- Carries the air in and out of a cylinder chamber. Near the stroke's end it enters a seal in the piston and shuts that path, so that the trapped air brakes the load.
- Datum: the end cap's inner face, on the bore's axis.
- Cap: a 6 mm hole, 7 deep, with a 5 mm air gallery behind it.
- A soft bumper lies on the face round the tube, with a web 1.4 thick to be held down, at the bottom of a recess 8.5 mm wide. The piston stops on the bumper, 4 from the datum.
- Piston seal: lip 5.5 mm inside when free. It stands 5.6 from the datum when the piston has stopped, and braking must start about 20 mm earlier.
- The piston's 7 mm hollow then reaches 29 from the datum.
- Air 8 bar, up to 400 cm³/s, sliding at up to 2 m/s.
- 3,000 a year.

Braking over 20 mm decides the length. The tube stands 27 mm out of the cap, which leaves 2 mm to the bottom of the piston's hollow.

It is turned from C360 brass, which cuts cleanly and gives the seal a smooth surface. The outside is 6.02 mm, 0.02 tight in its hole, with a 1 mm lead-in at the pressed end. By the elastic sum this stresses the brass at the bore to about 250 MPa, and C360 yields at about 310; the tube holds with about 1 kN. A press of 0.06 would take the stress to about 760 MPa, far past yield. The last 2 mm taper to 5 mm, so the tip enters the 5.5 mm lip without cutting it.

The 4 mm bore gives 12.6 mm² for air, or 32 m/s at full flow, and leaves a wall of 1 mm. An 8 mm collar starts 1.2 mm above the face. It squeezes the bumper's 1.4 mm web by 0.2 mm and so holds it without glue.

CAD program (build123d, mm):

```python
"""Cushion tube."""

from build123d import *

TUBE_D, TUBE_BORE, TUBE_SEAT, TUBE_OUT, TUBE_PRESS, TUBE_TAPER, TUBE_TIP_D = 6, 4, 7, 27, 0.02, 2, 5
COLLAR_D, COLLAR_FROM, COLLAR_TO = 8, 1.2, 2.2  # on the tube, holds the bumper down


def outline(corners, plane=Plane.XY, radius=0):
    """A closed sketch through corners (u, v) or (u, v, corner radius)."""
    if sum(a[0] * b[1] - b[0] * a[1] for a, b in zip(corners, corners[1:] + corners[:1])) < 0:
        corners = corners[::-1]
    with BuildSketch(plane) as sketch:
        Polygon(*[c[:2] for c in corners], align=None)
        for u, v, *own in corners:
            if r := own[0] if own else radius:
                fillet(sketch.vertices().sort_by_distance((u, v, 0))[0], r)
    return sketch.sketch


TUBE_LEAD = 1
TUBE_SIDE = [  # (radius, z) from the pressed end to the tip; z = 0 is the end cap's inner face
    (TUBE_D / 2 - TUBE_LEAD / 4, -TUBE_SEAT), ((TUBE_D + TUBE_PRESS) / 2, TUBE_LEAD - TUBE_SEAT),
    ((TUBE_D + TUBE_PRESS) / 2, COLLAR_FROM), (COLLAR_D / 2, COLLAR_FROM), (COLLAR_D / 2, COLLAR_TO), ((TUBE_D + TUBE_PRESS) / 2, COLLAR_TO),
    ((TUBE_D + TUBE_PRESS) / 2, TUBE_OUT - TUBE_TAPER), (TUBE_TIP_D / 2, TUBE_OUT)]

with BuildPart() as tube:
    revolve(outline([(TUBE_BORE / 2, -TUBE_SEAT), *TUBE_SIDE, (TUBE_BORE / 2, TUBE_OUT)], Plane.XZ), Axis.Z)

result = tube.part
```
